- Needed: 4,000 a year, for the turning joint of a robot's base.
- Job: takes the motor pinion's torque to the hollow input sleeve of the reducer, at 4 to 1.
- Datum: the sleeve's end face. The sleeve is 150 mm outside and 104 inside, with six M8 threads, 16 deep, on a 128 mm circle.
- Pinion: 24 teeth, module 3, 20°. Its axis is 180 mm from the sleeve's, and its teeth run from 6 mm below the datum to 22 above.
- A fixed pipe, 100 mm across, passes through the middle.
- Room: 304 mm across, from 15 mm below the datum to 24 above.
- Load: 300 N m at peak, both ways; up to 950 rpm, in grease.
- The shop can't grind tooth flanks.

Ratio and centre distance give 96 teeth of module 3. The peak tooth force is 300 / 0.144 = 2.1 kN. A face 24 mm wide leaves the pinion 2 mm over at each end, so small errors in height don't matter.

The flanks can't be ground after hardening. So the gear is 42CrMo4, tempered first and hobbed last, on a ground register. That register drops 4 mm over the sleeve's outside and centres the teeth.

An 8 mm web rests on the sleeve. Six M8 screws at about 25 kN each hold 6 x 25 x 0.12 x 64 = 1,150 N m by friction. The rim is bored to 250 mm above the web, which saves weight at 950 rpm and sinks the screw heads below the top face.

At 294 mm across and mostly hollow, the blank is drop-forged, because bar would go largely to chips.

The model, in build123d:

```python
"""Centre gear."""

import math
from collections import namedtuple
from build123d import *

SLIP = 0.04
LEAD_IN = 0.5
CLEARANCE = {4: 4.5, 5: 5.5, 6: 6.6, 8: 9, 10: 11, 12: 13.5, 16: 17.5, 20: 24}
DRILL_POINT = 0.3  # of the diameter
Z = Vector(0, 0, 1)


def polar(radius, angle):
    return radius * math.cos(math.radians(angle)), radius * math.sin(math.radians(angle))


def even(count, first=0):
    return tuple(first + 360 * k / count for k in range(count))


def grouped(middles, count, pitch):
    return tuple(middle + pitch * (k - (count - 1) / 2) for middle in middles for k in range(count))


def ring(place, pcd, angles, z=0):
    return [place * Pos(*polar(pcd / 2, angle), z) for angle in angles]


def outline(corners, plane=Plane.XY):
    """A closed outline through corners (u, v), or (u, v, radius) where they are rounded."""
    clockwise = sum(a[0] * b[1] - a[1] * b[0] for a, b in zip(corners, corners[1:] + corners[:1])) < 0
    with BuildSketch(plane) as sketch:
        Polygon(*[corner[:2] for corner in corners[::-1 if clockwise else 1]], align=None)
        for u, v, radius in (corner for corner in corners if len(corner) == 3):
            fillet(sketch.vertices().sort_by_distance((u, v, 0))[0], radius)
    return sketch.sketch


def spun(profile, place=Location()):
    """A profile of (radius, z) corners revolved about the place's z axis."""
    with BuildPart() as body:
        revolve(outline(profile, Plane.XZ), Axis.Z)
    return body.part.moved(place)


def stepped(start, outside, inside=()):
    """The profile of a turned piece: steps (diameter, end) from start on, outside and inside, with a lead-in on each outer corner."""
    def side(steps):
        starts = [start, *(end for _, end in steps)]
        return [(d / 2, z) for (d, end), begin in zip(steps, starts) for z in (begin, end)]
    return broken(side(outside) + side(inside or [(0, outside[-1][1])])[::-1])


def broken(profile):
    """The anticlockwise profile with its square outer corners chamfered."""
    out = []
    for before, here, after in zip(profile[-1:] + profile, profile, profile[1:] + profile[:1]):
        a, b = Vector(here) - Vector(before), Vector(after) - Vector(here)
        if here[0] and min(a.length, b.length) > 2.2 * LEAD_IN and a.normalized().cross(b.normalized()).Z > 0.999 and abs(a.X * a.Y) < 1e-6:
            out += [tuple(Vector(here) - a.normalized() * LEAD_IN)[:2], tuple(Vector(here) + b.normalized() * LEAD_IN)[:2]]
        else:
            out.append(here)
    return out


Drilling = namedtuple("Drilling", "place d depth tap thread pitch ream", defaults=(0, 0, 0, False))


def drilled(places, d, depth, ream=False):
    return [Drilling(place, d, depth, ream=ream) for place in places]


def machine(seats=(), drillings=()):
    """Cuts seats and drillings from the part that is being built."""
    cutters = []
    for seat in seats:
        r, inner = seat.d / 2, seat.inner / 2
        wall = [(r, seat.fit - LEAD_IN), (r + LEAD_IN, seat.fit), (r + LEAD_IN, seat.height)] if seat.fit else [(r, seat.height)]
        cutters.append(spun([(inner, 0), (r, 0), *wall, (inner, seat.height)], seat.place))
    for hole in drillings:
        mouth = [(hole.tap / 2, 0.5), (hole.tap / 2, -hole.thread), (hole.d / 2, -hole.thread)] if hole.tap else [(hole.d / 2, 0.5)]
        cutters.append(spun([(0, 0.5), *mouth, (hole.d / 2, -hole.depth), (0, -hole.depth - DRILL_POINT * hole.d)], hole.place))
    if cutters:
        add(cutters, mode=Mode.SUBTRACT)


Reducer = namedtuple("Reducer", "flange body carrier length front back case_screw case_pcd case_angles "
                                "screw pcd angles crank sun hub tail socket bore ratio torque dowel", defaults=(None,))
Dowel = namedtuple("Dowel", "d radius angle")
REDUCERS = {
    "J1": Reducer(510, 440, 400, 150, 74, 134, 12, 476, even(18, 10), 16, 360, grouped((50, 130, 204, 310), 4, 9), 120, 150, 150, 0, 0, 104, 44, 4900, Dowel(16, 180, 90)),
    "J2": Reducer(400, 330, 280, 130, 22, 47, 12, 366, even(18, 10), 16, 210, grouped(even(3, 60), 4, 15), 68, 28, 52, 10, 35, 0, 203, 7000, Dowel(16, 122, 60)),
    "J3": Reducer(325, 270, 230, 110, 21, 44, 12, 298, even(16), 16, 176, grouped(even(3, 60), 4, 16.5), 54, 28, 52, 55, 35, 0, 187, 4900, Dowel(10, 72, 60)),
    "J4": Reducer(215, 186, 180, 74, 6, 70, 8, 199, even(12, 15), 10, 136, grouped(even(3, 60), 3, 22), 57, 78, 78, -1, 66, 53, 79, 1000, Dowel(10, 80, 71)),
    "J5": Reducer(200, 160, 134, 64, 15, 32, 8, 182, even(12, 15), 10, 106, grouped(even(3, 60), 3, 22), 35, 22, 34, -1, 20, 0, 79, 1000, Dowel(10, 34, 60)),
    "J6": Reducer(160, 132, 116, 58, 22, 40, 6, 147, even(12, 15), 8, 102, grouped(even(3, 60), 3, 18), 29, 18, 32, -1, 20, 0, 54, 490, Dowel(8, 51, 94)),
}
RV1, RV2, RV3, RV4, RV5, RV6 = REDUCERS.values()
J1_WHEEL = (3, 96)
BACKLASH = 0.02  # modules, off each gear's teeth
SLEEVE_PCD = 128
PRESSURE_ANGLE = math.radians(20)


def half_gap(module, teeth, radius):
    """Half the angle between two involute flanks, in degrees."""
    involute = lambda angle: math.tan(angle) - angle
    base = module * teeth / 2 * math.cos(PRESSURE_ANGLE)
    return math.degrees((math.pi / 2 + BACKLASH) / teeth - involute(PRESSURE_ANGLE) + involute(math.acos(min(base / radius, 1))))


def spur_flank(gear, side, inner=False):
    """Points from root to tip on one side of a gap on +x, in a gear or in the hub that fits on it."""
    module, teeth = gear
    radii = [module * (teeth / 2 + height) for height in (-1.25, -0.85, 0, 1.15)]
    half = lambda radius: (180 + math.degrees(BACKLASH)) / teeth - half_gap(*gear, radius) if inner else half_gap(*gear, radius)
    return [polar(radius, side * half(radius)) for radius in radii]


def spur_teeth(gear, start, end, inner=False):
    """Cuts the gaps; a gear has a tooth on +x, and a hub a gap."""
    teeth = gear[1]
    left, right = (spur_flank(gear, side, inner) for side in (-1, 1))
    with BuildSketch() as gap:
        with BuildLine():
            Polyline(right[1], right[0], left[0], left[1])
            ThreePointArc(*left[1:])
            Line(left[3], right[3])
            ThreePointArc(*right[:0:-1])
        make_face()
    with BuildSketch(Plane.XY.offset(start)) as gaps:
        with PolarLocations(0, teeth, 0 if inner else 180 / teeth):
            add(gap.sketch)
    extrude(gaps.sketch, end - start, dir=Z, mode=Mode.SUBTRACT)


def tip(gear):
    return gear[0] * (gear[1] + 2)


CENTRE_GEAR_TEETH, CENTRE_GEAR_WEB, CENTRE_GEAR_RIM = (-4, 20), 8, 250
CENTRE_GEAR = stepped(CENTRE_GEAR_TEETH[0], [(tip(J1_WHEEL), CENTRE_GEAR_TEETH[1])], [(RV1.hub + SLIP, 0), (RV1.bore, CENTRE_GEAR_WEB), (CENTRE_GEAR_RIM, CENTRE_GEAR_TEETH[1])])
CENTRE_GEAR_HOLES = drilled(ring(Location(), SLEEVE_PCD, even(6), CENTRE_GEAR_WEB), CLEARANCE[8], CENTRE_GEAR_WEB + 1)

with BuildPart() as gear:
    add(spun(CENTRE_GEAR))
    spur_teeth(J1_WHEEL, *CENTRE_GEAR_TEETH)
    machine(drillings=CENTRE_GEAR_HOLES)

result = gear.part
```
